- Inlet of a small ducted thruster that draws water from the narrow space beside a vehicle's side plate.
- Datum: the motor base's face, 30 across, towards that plate; z towards the plate, in mm.
- Plate: at z 23, with a 44 hole on the axis.
- Around it: foam 34 above the axis, a shelf 34 below, another duct 35 aft.
- Duct: ends at z −2, 55 inside and 60 outside.
- Outlet guard: cells of 4.1. Grit that enters must be able to leave through them.
- Base: pilot 11.2 × 1; 1.75 holes for 2.2 thread-forming screws, 10 either side of the axis.
- Turning inside: collar 10 across, z 1.8 to 6.8; shaft to z 7.3. Its bearing needs water.
- Cable: 5 across, parallel to the axis and 10 from it, square to the screws. This part slides along it.
- 8 N of thrust; four a year.

Water must turn in from the side, so this piece is motor cap, bell mouth and screen in one. Sintering builds thin walls inside a curved mouth without tools; the material is PA12.

The cap is only 12 mm high and stops 11 mm short of the plate. Water enters past a lip 62 mm across, 19 mm from the plate, and through the plate's hole, since foam, shelf and the other duct crowd the lip. The mouth narrows to the duct's 55 mm and starts 0.3 mm from its end, so that only the motor base locates this piece.

Hexagonal cells, 3.8 mm across flats with 0.9 mm walls, cross the mouth. They are smaller than the outlet's 4.1 mm cells, so grit that gets through them can leave. Rings and spokes would make slots as narrow, but 16 to 26 mm long: a flat grain 3 mm thick and 5 mm across would get in and couldn't leave. The cells leave about 65% of the mouth open, where rings and spokes would leave 80%, so the 8 N must be measured. Their walls also carry the bell mouth, and join it to the cap.

An 11.5 mm bore fits the pilot and clears the collar. Two 3 mm cross holes feed the bearing. Cable and screw-head holes are 5.4 mm, and open outward where their wall would run thin.

CAD program (CadQuery, mm):

```python
"""Sway nose. The motor base's face, z 0 in the brief, lies at z 42 here; x points down, to the cable's side."""

from math import cos, radians, sqrt
import cadquery as cq

SIDES = (-1, 1)  # of the axis
CLEAR = {2: 2.4, 2.2: 2.5, 2.5: 2.9, 2.9: 3.2, 3: 3.4, 4: 4.5, 5: 5.5}
EDGE = 0.5  # lead-in chamfer
DUCT_D = 62
DUCT_BORE = 54
DUCT_L = 40
SCREEN_HOLE, SCREEN_BAR, SCREEN_Z, SWAY_NOSE_Z = 3.8, 0.9, (42, 44.5), 54  # the thruster draws through a bell mouth, and hexagonal cells smaller than its outlet guard's
BASE_D = 30
BASE_Z = (30, 42)
BASE_PILOT_D = 11.2
THRUST_Z = 43.8
THRUST_L = 5
FLUSH_D = 3
FLUSH_ANGLES = (135, 225)
LEAD_R = 10
THRUSTER_CABLE = 5
CONE_SCREW_R = 10
CONE_SEAT_Z = 46
CONE_HOLE, CONE_LIP = THRUSTER_CABLE + 0.4, 0.8  # the holes for lead and screws open outward where their wall runs this thin

SHAFT_END = THRUST_Z + THRUST_L + 0.5


def motor_cone(tip):
    """The lead's cut end goes through it before the splice is made; for service it slides back along the lead."""
    cone = (
        cq.Workplane("XZ")
        .moveTo(0, tip)
        .lineTo(0, SHAFT_END + 1.5)
        .lineTo(BASE_PILOT_D / 2 + 0.15, SHAFT_END + 1.5)
        .lineTo(BASE_PILOT_D / 2 + 0.15, BASE_Z[1])
        .lineTo(BASE_D / 2, BASE_Z[1])
        .ellipseArc(BASE_D / 2, tip - BASE_Z[1], 0, 90)
        .close()
        .revolve(360, (0, 0, 0), (0, 1, 0))
    )
    cone = cone.cut(cq.Workplane("XY", origin=(LEAD_R, 0, BASE_Z[1])).circle(CONE_HOLE / 2).extrude(tip))
    screws = cq.Workplane("XY", origin=(0, 0, CONE_SEAT_Z)).pushPoints([(0, s * CONE_SCREW_R) for s in SIDES])
    cone = cone.cut(screws.circle(CONE_HOLE / 2).extrude(tip))
    cone = cone.cut(screws.circle(CLEAR[2.2] / 2).extrude(-5))
    lip = BASE_Z[1] + (tip - BASE_Z[1]) * sqrt(1 - ((LEAD_R + CONE_HOLE / 2 + CONE_LIP) / (BASE_D / 2)) ** 2)
    opening = (
        cq.Workplane("XY")
        .box(BASE_D, CONE_HOLE, tip, centered=(True, True, False))
        .translate((LEAD_R + BASE_D / 2, 0, lip))
    )
    for angle in (-90, 0, 90):
        cone = cone.cut(opening.rotate((0, 0, 0), (0, 0, 1), angle))
    flush = cq.Workplane("YZ", origin=(0, 0, THRUST_Z + FLUSH_D / 2)).circle(FLUSH_D / 2).extrude(BASE_D)
    for angle in FLUSH_ANGLES:
        cone = cone.cut(flush.rotate((0, 0, 0), (0, 0, 1), angle))
    return cone


def make_sway_nose():
    # bell mouth, just clear of the duct's end
    throat, lip = (DUCT_BORE / 2 + EDGE, DUCT_L + 0.3), (DUCT_D / 2, SCREEN_Z[1] + 1.5)
    mouth = (
        cq.Workplane("XZ")
        .moveTo(*throat)
        .radiusArc(lip, 6.5)
        .lineTo(DUCT_D / 2, throat[1])
        .close()
        .revolve(360, (0, 0, 0), (0, 1, 0))
    )
    pitch = SCREEN_HOLE + SCREEN_BAR
    grid = [(pitch * j * sqrt(3) / 2, pitch * (i + j / 2)) for i in range(-7, 8) for j in range(-7, 8)]
    cells = (
        cq.Workplane(cq.Plane(origin=(0, 0, SCREEN_Z[0]), xDir=(0, 1, 0), normal=(0, 0, 1)))
        .pushPoints([(x, y) for x, y in grid if BASE_D / 2 - 1 < sqrt(x**2 + y**2) < DUCT_D / 2 - 2])
        .polygon(6, SCREEN_HOLE / cos(radians(30)))
        .extrude(SCREEN_Z[1] - SCREEN_Z[0])
    )
    # the cells' walls run into cap and bell mouth, and join them
    screen = (
        cq.Workplane("XY", origin=(0, 0, SCREEN_Z[0]))
        .circle(DUCT_D / 2 - 1)
        .circle(BASE_D / 2 - 1)
        .extrude(SCREEN_Z[1] - SCREEN_Z[0])
        .cut(cells)
    )
    return motor_cone(SWAY_NOSE_Z).union(mouth).union(screen)


result = make_sway_nose()
```
